A pin is wanted for the joint between a gripper's link and its jaw; each gripper has four, so 1,200 a year.

Measured from the middle of the joint, the link's two cheeks lie from 4.75 to 9 mm on each side, with reamed holes of 5.98 mm. Between them the jaw turns on polymer bushes of 6.03 mm bore, 9 mm long in all. The pin must stay fixed in the link and turn only in the bushes. It must not creep out sideways, whatever happens to its fit in the cheeks. The next pin is 15 mm away.

The jaw swings 60° on it, 40 cycles a minute, with no seal. The load across the pin is up to 754 N, and 1,510 N for a moment when one jaw meets fixed work.

The pin is a journal for a plain bush, so it needs a hard, fine surface that does not rust in an open joint. I turn it from stainless 420, harden it and grind it to 6.00 mm.

In the 5.98 mm holes that gives 0.02 mm of interference, which keeps it still in the link, and it leaves 0.03 mm of play in the bushes. With 1,510 N spread over the bushes and held at the middle of each cheek, the pin bends at 755 × 4.6 / 21.2 mm³ = 164 MPa, which is low for hardened steel.

A press fit alone might creep, so a circlip at each end backs it up. The grooves are 5.7 mm across and 0.9 mm wide, and start level with the cheeks' outer faces. The pin is 22 mm long, 2 mm beyond each face, and chamfered 0.3 mm to enter the holes.

The model, in FreeCAD:

```python
"""Jaw pin."""

import FreeCAD as App
import Part
from FreeCAD import Vector

LEAD = 0.3  # chamfer on both ends, to enter the cheeks' holes
TIP_D = 18
PIN_D = 6
CLIP_GROOVE = 5.7
CLIP_GROOVE_W = 0.9
JAW_PIN_L = 22

pin = Part.makeCylinder(PIN_D / 2, JAW_PIN_L, Vector(0, 0, -JAW_PIN_L / 2))
pin = pin.makeChamfer(LEAD, [e for e in pin.Edges if isinstance(e.Curve, Part.Circle)])
for z in (TIP_D / 2, -TIP_D / 2 - CLIP_GROOVE_W):
    ring = Part.makeCylinder(PIN_D, CLIP_GROOVE_W, Vector(0, 0, z))
    ring = ring.cut(Part.makeCylinder(CLIP_GROOVE / 2, CLIP_GROOVE_W, Vector(0, 0, z)))
    pin = pin.cut(ring)

result = pin
Part.show(result)
```
